Inside a robot's wrist, this hollow shaft turns a second shaft that crosses it at right angles, at equal speed. Distances run from the crossing point.

- Two ball bearings 30 × 47 × 9 carry it, at 42 to 51 and 132 to 141 mm.
- Behind them a coupling with a Ø28 bore and a 4 mm key drives it, from 141 to 165 mm.
- Another shaft runs through it, Ø15 as far as 148 mm and Ø14 behind that. It needs a ball bearing 15 × 28 × 7 at 26 to 33 mm, and needles and a seal, both 20 mm outside, between 149 and 165 mm.
- That shaft's own gear is 43.5 mm across and reaches back to 24 mm.
- The casting leaves Ø69 round the teeth.
- Peak 25 N m, 2,600 rpm, in oil. 400 a year.

I cut the teeth on the shaft itself, since a separate gear would need a key and a nut where the inner shaft's bearing has to sit. It is turned from 16MnCr5, with milled teeth, case-hardened; the seats are ground and the teeth lapped with their mate.

Equal speed makes it a mitre gear: 24 teeth of module 2.5, 11 mm wide, 63.5 mm over the tips. At the mean radius of 26.1 mm the tooth force is 25/0.0261 = 960 N. The front face is dished at 45°, so that the inner gear can turn inside it.

A Ø35 shoulder takes the front bearing. The bore is 18 mm, which leaves 1.5 mm round the inner shaft. It opens to 27.99 for the front bearing and to 20.04 at the rear, where the hardened wall is the needles' track.

The thinnest place is there, 1.5 mm between keyseat and track. The pressed coupling supports the wall on both sides of the keyseat, but not its floor, as the coupling's keyway clears the key by 0.3 mm. The floor bears the needles alone: about 60 N at the inner shaft's peak of 11 N m, which bends it with less than 20 MPa.

CAD program (CadQuery, mm):

```python
"""Hollow bevel shaft. The shafts cross at the origin, and this one lies below it: the brief's distances run along -z."""

import math
import cadquery as cq

LEAD_IN = 0.5
TIGHT = 0.04  # goes on a pressed shaft
SNUG = 0.01  # bearing seats, k5 and M7
BACKLASH = 0.16
SMALL_KEY = (4, 4, 18, 2.5)  # width, height, length, sunk: no deeper than the thin wall allows; 85 MPa on its side at the peak of 25 N m
LARGE_MITRE = (2.5, 24, 45, 11)  # module, teeth, angle, face
NEEDLE_RACE = 20 + TIGHT  # lets the needles pass a pressed seat of 14.04 on the inner shaft's rear end; the coupling pressed on this shaft then closes it to about 20.02
START = -165
OUTSIDE = [(28 + TIGHT, 24), (30 + SNUG, 99), (35, 6)]  # diameter, length
INSIDE = [(NEEDLE_RACE, 16), (18, 116), (28 - SNUG, 7)]
KEY_PLACE = (28, -153)  # shaft, height

module, teeth, angle, face = LARGE_MITRE
cone = module * teeth / 2 / math.sin(math.radians(angle))


def point(modules, toe=False):
    """Radius and height of the point so many modules above the pitch cone, at the heel or the toe."""
    a, k, h = math.radians(angle), 1 - toe * face / cone, modules * module
    return k * (cone * math.sin(a) + h * math.cos(a)), k * (h * math.sin(a) - cone * math.cos(a))


def flank(module, teeth, top):
    """Radius and half angle of a 20 degree involute gap, from the root to so many modules above the pitch circle."""
    pitch, pressure = module * teeth / 2, math.radians(20)
    base, root = pitch * math.cos(pressure), pitch - 1.25 * module
    low = max(base, root)
    radii = [root] * (root < base) + [low + (pitch + top * module - low) * (k / 6) ** 1.5 for k in range(7)]
    rolls = [math.acos(min(base / r, 1)) for r in radii]
    return [(r, (math.pi * module / 2 + BACKLASH / 2) / 2 / pitch - math.tan(pressure) + pressure + math.tan(t) - t) for r, t in zip(radii, rolls)]


def bevel_flank():
    """One flank of a gap, where it cuts the plane 1 below the apex."""
    lean = math.cos(math.radians(angle))
    points = [(*point(r / module - teeth / lean / 2), a / lean) for r, a in flank(module, teeth / lean, 1.2)]
    return [(-r / z * math.cos(a), -r / z * math.sin(a)) for r, z, a in points]


def gap_wire(depth):
    """A tooth gap about +x, so far below the apex."""
    side = [(x * depth, y * depth) for x, y in bevel_flank()]
    other = [(x, -y) for x, y in reversed(side)]
    return (
        cq.Workplane("XY", origin=(0, 0, -depth))
        .moveTo(*side[0])
        .lineTo(*side[1])
        .spline(side[2:], includeCurrent=True)
        .lineTo(*other[0])
        .spline(other[1:-1], includeCurrent=True)
        .lineTo(*other[-1])
        .close()
        .val()
    )


# Radii and heights of the steps
(rear, rear_length), (seat, seat_length), (collar, collar_length) = OUTSIDE
rear, seat, collar = rear / 2, seat / 2, collar / 2
seat_z = START + rear_length
collar_z = seat_z + seat_length
end = collar_z + collar_length

(race, race_length), (bore, bore_length), (pocket, pocket_length) = INSIDE
race, bore, pocket = race / 2, bore / 2, pocket / 2
bore_z = START + race_length
pocket_z = bore_z + bore_length
dish_z = pocket_z + pocket_length

back, toe = point(-1.6), point(1, toe=True)

outer = [
    (rear - LEAD_IN, START),
    (rear, START + LEAD_IN),
    (rear, seat_z),
    (seat - LEAD_IN, seat_z),
    (seat, seat_z + LEAD_IN),
    (seat, collar_z),
    (collar - LEAD_IN, collar_z),
    (collar, collar_z + LEAD_IN),
    (collar, end),
    (back[0], end),
    back,
    point(1),
    toe,
]
# A large mitre is dished, to clear the small one.
inner = [
    (race + LEAD_IN, START),
    (race, START + LEAD_IN),
    (race, bore_z),
    (bore + LEAD_IN, bore_z),
    (bore, bore_z + LEAD_IN),
    (bore, pocket_z - LEAD_IN),
    (bore + LEAD_IN, pocket_z),
    (pocket, pocket_z),
    (pocket, dish_z - LEAD_IN),
    (pocket + LEAD_IN, dish_z),
    (toe[0] - 0.4 - toe[1] + dish_z, dish_z),
    (toe[0] - 0.4, toe[1]),
]

wheel = (
    cq.Workplane("XZ")
    .polyline(outer + inner[::-1])
    .close()
    .revolve(360, (0, 0, 0), (0, 1, 0))
)

# Tooth gaps
depths = -toe[1] - 0.5, -point(-1.25)[1] + 0.3
gap = cq.Solid.makeLoft([gap_wire(d) for d in depths], True)
gaps = [
    gap.rotate(cq.Vector(0, 0, 0), cq.Vector(0, 0, 1), (k + 0.5) * 360 / teeth)
    for k in range(teeth)
]
wheel = wheel.cut(cq.Workplane("XY").newObject(gaps))

# Keyseat
key_width, key_height, key_length, key_sunk = SMALL_KEY
key_diameter, key_z = KEY_PLACE
keyseat = (
    cq.Workplane("YZ", origin=(key_diameter / 2 - key_sunk, 0, key_z))
    .slot2D(key_length, key_width, 90)
    .extrude(key_height)
)

result = wheel.cut(keyseat)
```
